Under each pole of an outdoor circuit breaker, a steel plunger passes through the box's roof and lifts the contact. It needs a guide there, which also centres the pole over the hole. Heights count from the roof's upper face.

- Plunger: 28 mm, zinc-plated steel. It moves 11.6 mm up and down. Only from −10 to 11 mm is it round in every position. A 6 mm cross pin, 28 mm long, goes through it, at 0 mm when the plunger is down.
- Side force from the plunger: up to 400 N, by friction in its drive.
- Roof: 3 mm sheet with a 36 mm hole.
- Pole: stands on the roof, with a recess 76 mm across and 8 mm deep round the hole.
- Life: 10,000 operations in −40 to 40 °C. Nobody can grease it once the pole is on.
- Quantity: 3,600 a year.

A plunger that runs for years without grease calls for a plastic bearing. Acetal slides well on steel, and 3,600 a year justify a mould.

The guide is a dish with a short tube below. Its 75 mm rim fits the pole's recess and its 35.7 mm tube the roof's hole, with 0.5 and 0.15 mm of play each way. So it centres one on the other only within 0.65 mm, as the pole is set down; the pole's M10 bolts, in 11 mm holes, then hold it within 0.5 mm. The dish is 8 mm high, as deep as the recess, so pole and roof trap it and it needs no screws.

With the tube's 6 mm, the bore is 14 mm long, always on the plunger's round part. But it is narrowest at the roof's face and widens both ways, so a new guide bears on a thin ring there. The ring beds in: 0.03 mm of wear makes it 2 × 0.03 / tan 1° = 3.4 mm wide, and 400 N on 28 × 3.4 mm is 4.2 N/mm², which acetal bears. The contact's rod, guided high in the pole, keeps the plunger upright.

A cross pin as long as the plunger is thick would catch the bore. The edges of its ends, 5 mm across, reach √(14² + 2.5²) = 14.22 mm from the axis, and the bore's radius is 14.15 mm, so they would score the acetal at every stroke. So the plunger's designer is asked for a 26 mm pin, sunk 1 mm at each end in a deburred hole, before the guide goes on. Its edges reach √(13² + 2.5²) = 13.24 mm, inside the plunger's own 14 mm, and the bore can stay as close as it is.

The mould parts on the face that lies on the roof. There the bore is 28.3 mm, and it widens by 1° both ways. The dish has a 3.5 mm floor and 2.2 mm walls, as a solid disc would sink and warp. A shallow groove round the tube's root lets that corner be rounded while the face still lies flat on the roof.

CAD program (build123d, mm):

```python
"""Cup guide. A moulding that guides the plunger (here called the spring cup), and centres the pole in the roof"""

import math
from build123d import *

CUP_GUIDE_D, CUP_GUIDE_T, CUP_GUIDE_PILOT_L, ROOF_HOLE_D = 76, 8, 6, 36
MOULD_WALL, MOULD_RIM, MOULD_FILLET, MOULD_DRAFT = 3.5, 2.2, 0.8, 1
SPRING_CUP_D = 28


def corners_of(sketch, points):
    return [vertex for vertex in sketch.vertices() if any(math.dist((vertex.X, vertex.Y), point) < 0.001 for point in points)]


def outline(*corners, plane=Plane.XY):
    """A face through the corners; a third number rounds that corner."""
    with BuildSketch(plane) as sketch:
        Polygon(*[corner[:2] for corner in corners], align=None)
        for radius in sorted({corner[2] for corner in corners if len(corner) > 2}):
            fillet(corners_of(sketch, [corner[:2] for corner in corners if corner[2:] == (radius,)]), radius)
    return sketch.sketch


def profile(*corners):
    """Half a section, as (radius, z), to revolve about z."""
    return outline(*corners, plane=Plane.XZ)


def drafted(height):
    return height * math.tan(math.radians(MOULD_DRAFT))


def root_relief(r, z, way):
    """Corners of a rounded groove in a flange's seat at z, inward to a pilot of radius r; way is the sign of its depth."""
    floor = z + way * MOULD_FILLET
    return [(r + 4 * MOULD_FILLET, z), (r + 2 * MOULD_FILLET, floor, MOULD_FILLET), (r, floor, MOULD_FILLET)]


bore, pilot, rim, low = (SPRING_CUP_D + 0.3) / 2, (ROOF_HOLE_D - 0.3) / 2, (CUP_GUIDE_D - 1) / 2, -CUP_GUIDE_PILOT_L
hub, wall, lean = bore + MOULD_RIM, rim - MOULD_RIM, drafted(CUP_GUIDE_T - MOULD_WALL)
with BuildPart() as guide:
    revolve(profile((bore, 0), (bore + drafted(-low), low), (pilot - drafted(-low), low, 1), *root_relief(pilot, 0, 1)[::-1], (rim, 0),
                    (rim - drafted(CUP_GUIDE_T), CUP_GUIDE_T), (wall + lean, CUP_GUIDE_T), (wall, MOULD_WALL, 1), (hub, MOULD_WALL, 1),
                    (hub - lean, CUP_GUIDE_T), (bore + drafted(CUP_GUIDE_T), CUP_GUIDE_T)), Axis.Z)

result = guide.part
```
